- Closes the middle of a hanging robot's underside, below its circuit board; opened for the battery and the fuses. It carries a brake-release button.
- Datum: robot centre, x out along an arm; everything repeats three times at 120°.
- Surrounding panels leave a round opening of 302 mm.
- Three M5 spacers end level with its upper face at (120, 41).
- These pass through its plane: the arm, within y = ±25, hanging down at x = 150; a cable beside it out to y = -37; and a fixed horn from x = 68 to 102, y = 30 to 52, with a steel bar from x = 70 to 90, y = -19 to 30, and a rubber buffer on that bar out to x = 128, within y = ±22.
- Button: 16 mm thread, in the centre.
- White, like the panels; dry hall; 200 a year.

Everything this cover meets lies in one plane, so a flat sheet does: 3 mm white ABS, cut on a CNC router with a 4 mm cutter, in one setting and with no mould. A laser would melt and brown the white edges, and ABS gives off poisonous fumes under it.

It is a 300 mm disc, 1 mm clear of the panels all round. Three stepped notches start 64 mm from the centre and run out through the rim. Each spans y = -42 to 30.5, which leaves 5 mm beside the cable and 5.5 mm beside the arm. As far as x = 107 it widens to y = 56, 4 mm past the horn. Open notches, rather than windows, let the hatch drop straight down while arms and cables stay in place.

Corners are rounded to 3 mm, because sharp inner corners start cracks in ABS. Three 6 mm holes give the M5 screws some play, and a 16.2 mm hole takes the button.

The part in build123d (millimetres):

```python
"""Hatch. Under the board, its cell and its plugs; it carries the release button."""

import math
from functools import cache
from build123d import *

SHOULDER_R = 150
WALL = 3
SLOT_WIDTH = 61
BELLY_SLOT_X = 64
BELLY_HOLE = 6
BUTTON_HOLE = 16.2
HATCH_D = 300
HARNESS_WAY, STOP_NOTCH = (310, -42), (107, 56)  # the notches' side by the cable (only the -42 counts here; 310 lies out in the panels), and their far corner past the horn
BRACKET_Z, BRACKET_T, BRACKET_CHIN = 30, 22, 80
ADAPTER_Z = 108
ADAPTER_T = 32
ADAPTER_SIZE = 110
PILLARS = ((9, BRACKET_CHIN, BRACKET_Z + BRACKET_T / 2), (22, ADAPTER_SIZE / 2, ADAPTER_Z + ADAPTER_T / 2), (-30, BRACKET_CHIN, BRACKET_Z + BRACKET_T / 2))  # two for a belly panel, one for the hatch
UP = (Align.CENTER, Align.CENTER, Align.MIN)


def polar(r, angle):
    return r * math.cos(math.radians(angle)), r * math.sin(math.radians(angle))


def turned(point, angle):
    x, y = polar(math.hypot(*point[:2]), math.degrees(math.atan2(point[1], point[0])) + angle)
    return (x, y, *point[2:])


def thrice(points):
    return [turned(p, a) for a in (0, 120, 240) for p in points]


def rounds(points, d, z0, z1, mode=Mode.SUBTRACT):
    """Round holes or bosses along z, in the part that is being built."""
    with Locations(*[(x, y, min(z0, z1)) for x, y in points]):
        Cylinder(d / 2, abs(z1 - z0), align=UP, mode=mode)


MIDDLE = [(0, 0)]
PILLAR_PLACES = [(SHOULDER_R + x, z) for x, _, z in PILLARS]
HATCH_SCREWS = thrice(PILLAR_PLACES[2:])


@cache
def hatch_outline():
    (x, y), side = STOP_NOTCH, HARNESS_WAY[1]
    notch = [(BELLY_SLOT_X, side), (HATCH_D, side), (HATCH_D, SLOT_WIDTH / 2), (x, SLOT_WIDTH / 2), (x, y), (BELLY_SLOT_X, y)]
    with BuildSketch() as outline:
        Circle(HATCH_D / 2)
        for a in (0, 120, 240):
            Polygon(*(turned(p, a) for p in notch), align=None, mode=Mode.SUBTRACT)
        fillet(outline.vertices(), 3)
    return outline.sketch


outline = hatch_outline()
with BuildPart() as hatch:
    extrude(outline, amount=WALL, dir=(0, 0, 1))
    rounds(HATCH_SCREWS, BELLY_HOLE, 0, WALL)
    rounds(MIDDLE, BUTTON_HOLE, 0, WALL)

result = hatch.part
```
